- Job: the fixed outer race of a robot joint's output bearing, and the seat of its seal. Zero height is its joint with the housing.
- Rollers: 52, 4 mm diameter x 3.8 mm, crossed at 45° on a 67 mm circle at 5 mm height, with 0.002 mm preload. They go in one by one after the inner race, 66 mm across, is in place.
- A pinned plug of 5.98 mm, 8.4 mm long, closes their way in at 0°; its 2 mm pin stands upright on an 80 mm circle.
- Housing: 71 mm seat, 2.3 mm deep; twelve M2.5 threads on the 80 mm circle at 15° + 30°.
- Loose gear pins on a 72 mm circle end at -2.7 mm and need a stop.
- Seal 58 x 70 x 5 above the rollers; the driven link's face is at 16 mm.
- Load 770 N at that face, any way.
- The whole passes through an 86 mm bore.
- Yearly need: 1,200.

With an 86 mm bore outside and a 67 mm roller circle inside, there is no room for a separate race, so the rollers run in the ring itself. That asks for 100Cr6, turned from tube, through-hardened and ground on race, spigot and seal seat.

I keep the race in one piece and load it through a 6 mm radial hole at roller height. A roller tilted at 45° stands (4 + 3.8) × 0.707 = 5.5 mm high and passes. The hole lies midway between two screw holes.

The race is a vee with a relief at its apex for the grinding wheel. The bore is 68 mm, 1 mm a side clear of the inner race. The body is 85 mm across and 11 mm high, with twelve 2.7 mm holes. A 74 mm rim above it holds the seal 0.2 mm below its edge. The spigot, 70.99 x 2.6 mm, centres the ring, and its end face stops the gear pins. The finish is black oxide.

The model, in FreeCAD:

```python
"""Bearing ring."""

import FreeCAD as App
import Part
from FreeCAD import Vector
from math import cos, hypot, radians, sin, sqrt

EDGE = 0.3
LEAD_IN = 0.5
BLEND = 0.2
PILOT_PLAY = 0.01  # comes off each spigot
RELIEF_W, RELIEF_DEPTH = 0.8, 0.3  # grinding reliefs
BODY_D = 85
PATTERN_ANGLE = 15  # of the first cap screw
CAP_SCREWS = 12
CAP_CIRCLE = 80
CAP_CLEAR = 2.7
RING_H, RIM_D, RIM_H, RIM_RELIEF = 11, 74, 3.7, 0.6
RING_SPIGOT_D, RING_SPIGOT_L = 71, 2.6
CROSSED_D = 4
RACE_CIRCLE = 67
RACE_GAP = 1
PRELOAD = 0.002  # on each roller, so the inner race has no play; set by the rollers' size class after both races are gauged
RACE_H = 5
PLUG_D = 6
PLUG_PIN_D = 2
RACE_HALF = (CROSSED_D - PRELOAD) / sqrt(2)  # from a roller's middle to the apex of a race
RING_BORE = RACE_CIRCLE + RACE_GAP
SEAL_D = 70
SEAL_W = 5
SEAL_SUNK = 0.2
SEAL_SEAT = RING_H + RIM_H - SEAL_SUNK - SEAL_W


def race(way, z):
    """Corners of a vee race at height z with a relief at its apex, from the top down; way is 1 for the outer race and -1 for the inner."""
    land, apex = RACE_CIRCLE / 2 + way * RACE_GAP / 2, RACE_CIRCLE / 2 + way * RACE_HALF
    mouth, half = RACE_HALF - RACE_GAP / 2, RELIEF_W / 2
    throat, floor = apex - way * half, apex + way * 0.1
    return [(land, z + mouth), (throat, z + half), (floor, z + half), (floor, z - half), (throat, z - half), (land, z - mouth)]


RING_SECTION = [
    ((RING_SPIGOT_D - PILOT_PLAY) / 2, -RING_SPIGOT_L, EDGE), ((RING_SPIGOT_D - PILOT_PLAY) / 2, 0, BLEND),
    (BODY_D / 2, 0, EDGE), (BODY_D / 2, RING_H, EDGE),
    (RIM_D / 2 - RELIEF_DEPTH, RING_H), (RIM_D / 2 - RELIEF_DEPTH, RING_H + RIM_RELIEF),
    (RIM_D / 2, RING_H + RIM_RELIEF), (RIM_D / 2, RING_H + RIM_H, EDGE),
    (SEAL_D / 2, RING_H + RIM_H, LEAD_IN), (SEAL_D / 2, SEAL_SEAT), (RING_BORE / 2, SEAL_SEAT, EDGE),
    *race(1, RACE_H), (RING_BORE / 2, -RING_SPIGOT_L, EDGE)]


def chamfered(corners):
    """The points of a closed section, with its corners' chamfers cut."""
    points = []
    for k, (r, z, *size) in enumerate(corners):
        if not any(size):
            points.append((r, z))
            continue
        for r1, z1, *_ in (corners[k - 1], corners[(k + 1) % len(corners)]):
            part = size[0] / hypot(r1 - r, z1 - z)
            points.append((r + (r1 - r) * part, z + (z1 - z) * part))
    return points


def half_section(corners):
    points = [Vector(r, 0, z) for r, z in chamfered(corners)]
    return Part.Face(Part.makePolygon(points + points[:1]))


def circle_of(diameter, count, angle=0):
    """Evenly spaced points on a circle."""
    return [(diameter / 2 * cos(a), diameter / 2 * sin(a)) for a in (radians(angle + k * 360 / count) for k in range(count))]


def hole(x, y, diameter):
    """Cutter for a hole through the full height of the ring."""
    return Part.makeCylinder(diameter / 2, RING_SPIGOT_L + RING_H + RIM_H + 2, Vector(x, y, -RING_SPIGOT_L - 1))


CAP_SCREW_AT = circle_of(CAP_CIRCLE, CAP_SCREWS, PATTERN_ANGLE)

ring = half_section(RING_SECTION).revolve(Vector(0, 0, 0), Vector(0, 0, 1), 360)
ring = ring.cut([hole(x, y, CAP_CLEAR) for x, y in CAP_SCREW_AT])
# loading hole for the rollers
ring = ring.cut(Part.makeCylinder(PLUG_D / 2, BODY_D, Vector(0, 0, RACE_H), Vector(1, 0, 0)))
ring = ring.cut(hole(CAP_CIRCLE / 2, 0, PLUG_PIN_D))

result = ring
Part.show(result)
```
